Join a gearmotor to the gear housing that it drives in a robot's elbow, in line with the worm shaft and with the shaft coupling in between. One a year.

Datum: the housing's end face, on the shaft's axis. Four M4 threads lie there on a 52 mm circle. A bearing cap, 40 mm across, stands 3 mm proud, and its screw heads reach 4.7. The 8 mm worm shaft ends at 22.9 mm. The coupling, 19 mm across, lies from 10.9 to 35.9, with set screws at 15.9 and 30.9. Midway between the upper two threads, a toothed sector swings out through a slot in the face. Its tips run at a radius of 42.14 mm about a cross axis 49.64 mm above the shaft and 37.6 mm behind the face.

The motor has a 20 mm pilot, M3 threads on a 28 mm circle and a shaft 25 mm long. It gives 0.8 N m and weighs 0.4 kg. A light round guard with a 42.4 mm bore slides over your part and is held by two M3 screws, 38.4 mm out.

The coupling fixes the length. At 50.4 mm the motor's shaft reaches in to 25.4, so it enters the coupling by 10.5 mm and stops 2.5 short of the worm shaft.

Motor and shaft have to be in line, so I turn the part from 6061 bar. A 40.1 mm recess, 5.5 deep, centres it on the bearing cap and clears the screw heads. At the other end a 20.1 mm bore takes the motor's pilot.

The body is 42 mm across, for the guard. Its 34.5 mm bore leaves room for the M3 heads on the motor's circle, which sit inside on a 5 mm end wall. The remaining 3.75 mm wall holds the guard's M3 threads. The flange is 60 mm wide and 8 thick, and its M4 heads just clear the body. At 62 mm its rim would miss the sector's teeth by only 0.05 mm, which the play on the bearing cap can use up, so the teeth might scrape. 60 mm leaves 0.5 mm, and the M4 heads still sit fully on it.

Two 6 mm holes in the side let a hex key reach the coupling's set screws.

CAD program (CadQuery, mm):

```python
"""Motor neck."""

import cadquery as cq

CLEAR = {3: 3.4, 4: 4.5, 5: 5.5, 6: 6.6, 8: 9}
LEAD_IN = 0.5
PLANET_PILOT, PLANET_HOLES = 20, 28
TUBE_L = 76.2
FACING = 0.5
HOUSING_L = TUBE_L - 2 * FACING
CAP_D = 40
LIFT_MOTOR_X, NECK_D, NECK_FLANGE, NECK_HOLES = 88, 42, 8, 52
COUPLING_SCREWS = (53.5, 68.5)
GUARD_SCREW_X = 76

foot = HOUSING_L / 2
length = LIFT_MOTOR_X - foot

flange_r, neck_r = 60 / 2, NECK_D / 2
cap_r, bore_r, pilot_r = (CAP_D + 0.1) / 2, 34.5 / 2, (PLANET_PILOT + 0.1) / 2
cap_z, bore_z = 5.5, length - 5  # the rim stays 0.5 off the sector's teeth

# Half section of the turned piece from z = 0. Outer corners are chamfered.
profile = [
    (cap_r + LEAD_IN, 0),
    (flange_r - LEAD_IN, 0),
    (flange_r, LEAD_IN),
    (flange_r, NECK_FLANGE - LEAD_IN),
    (flange_r - LEAD_IN, NECK_FLANGE),
    (neck_r, NECK_FLANGE),
    (neck_r, length - LEAD_IN),
    (neck_r - LEAD_IN, length),
    (pilot_r + LEAD_IN, length),
    (pilot_r, length - LEAD_IN),
    (pilot_r, bore_z + LEAD_IN),
    (pilot_r + LEAD_IN, bore_z),
    (bore_r, bore_z),
    (bore_r, cap_z + LEAD_IN),
    (bore_r + LEAD_IN, cap_z),
    (cap_r, cap_z),
    (cap_r, LEAD_IN),
]
neck = cq.Workplane("XZ").polyline(profile).close().revolve(360, (0, 0), (0, 1))

flange_holes = (
    cq.Workplane("XY")
    .polarArray(NECK_HOLES / 2, 45, 360, 4)
    .circle(CLEAR[4] / 2)
    .extrude(NECK_FLANGE)
)
planet_holes = (
    cq.Workplane("XY", origin=(0, 0, length))
    .polarArray(PLANET_HOLES / 2, 45, 360, 4)
    .circle(CLEAR[3] / 2)
    .extrude(-5)
)
# for the key of the coupling
coupling_holes = (
    cq.Workplane("YZ")
    .pushPoints([(0, x - foot) for x in COUPLING_SCREWS])
    .circle(6 / 2)
    .extrude(NECK_D)
)
guard_holes = (
    cq.Workplane("XZ")
    .center(0, GUARD_SCREW_X - foot)
    .circle(3 / 2)
    .extrude(NECK_D, both=True)
)

result = neck.cut(flange_holes).cut(planet_holes).cut(coupling_holes).cut(guard_holes)
```
